- Half of the upright column that carries a palletizing robot; two identical halves make up the column.
- Datum: the column's vertical axis, at its foot.
- It stands on two 100 mm square tubes whose outer faces lie 250 mm either side of the axis. It carries a 544 mm square steel plate, whose underside is 526 mm up.
- The robot's four M20 foot bolts enter that plate at ±240, ±240 mm.
- Floor beams leave 300 mm free on the two other sides of the axis.
- Three cables (24, 15 and 15 mm) and two 6 mm hoses enter through one face, centred 95 mm to the right and 99 mm up. A rubber trim protects them.
- Tipping moment at the foot: about 14,000 N m. Indoors, painted surroundings.
- 600 a year.

Two equal halves make a closed box with only two upright seams, and one drawing serves both. Each is a channel of S235, laser-cut and bent: 500 mm across the web, 250 mm deep and 526 mm high.

The bends have a 12 mm inner radius in 8 mm sheet, which puts the corner wall almost exactly under the foot bolts at ±240 mm. The robot's load goes straight down into the corners instead of bending the top plate.

A 134 x 68 mm slot with round ends passes the cables side by side and gives the trim no sharp corner to bridge. As the halves are equal, the column has a second slot on its far side. With both slots taken off, the section modulus is about 2.0 million mm³, so 14,000 N m gives 7 MPa, and less than 10 across the corners. Strength would allow thinner sheet; the rest is stiffness.

The model, in build123d:

```python
"""Column half."""

import math
from build123d import *

FOOT = 680  # the base's foot above the floor
ANCHOR_THICK = 16
SLEEPER = 100
COLUMN, COLUMN_THICK, COLUMN_BEND = 500, 8, 12
TOP_THICK = 38
COLUMN_FOOT = ANCHOR_THICK + SLEEPER
COLUMN_HEIGHT = FOOT - TOP_THICK - COLUMN_FOOT
CABLE_PORT, CABLE_PORT_AT = (134, 68), (95, 99)


def outline(corners, on=Plane.XY):
    """A sketch of a polygon; a corner with a third number is rounded to that radius."""
    with BuildSketch(on) as sketch:
        Polygon(*[corner[:2] for corner in corners], align=None)
        for u, v, radius in [corner for corner in corners if len(corner) == 3]:
            fillet(sketch.vertices().sort_by_distance((u, v, 0))[0], radius)
    return sketch.sketch


def channel(half, back, ends, thick, bend):
    """Corners of a U of sheet: its web lies on back, and its legs reach to ends."""
    inner = back + math.copysign(thick, ends[0] - back)
    return [(-half, ends[0]), (-half, back, bend + thick), (half, back, bend + thick), (half, ends[1]),
            (half - thick, ends[1]), (half - thick, inner, bend), (thick - half, inner, bend), (thick - half, ends[0])]


with BuildPart() as half:
    extrude(outline(channel(COLUMN / 2, -COLUMN / 2, (0, 0), COLUMN_THICK, COLUMN_BEND)), COLUMN_HEIGHT)
    with BuildSketch(Plane.XZ), Locations(CABLE_PORT_AT):
        SlotOverall(*CABLE_PORT)
    extrude(amount=COLUMN, mode=Mode.SUBTRACT)

result = half.part
```
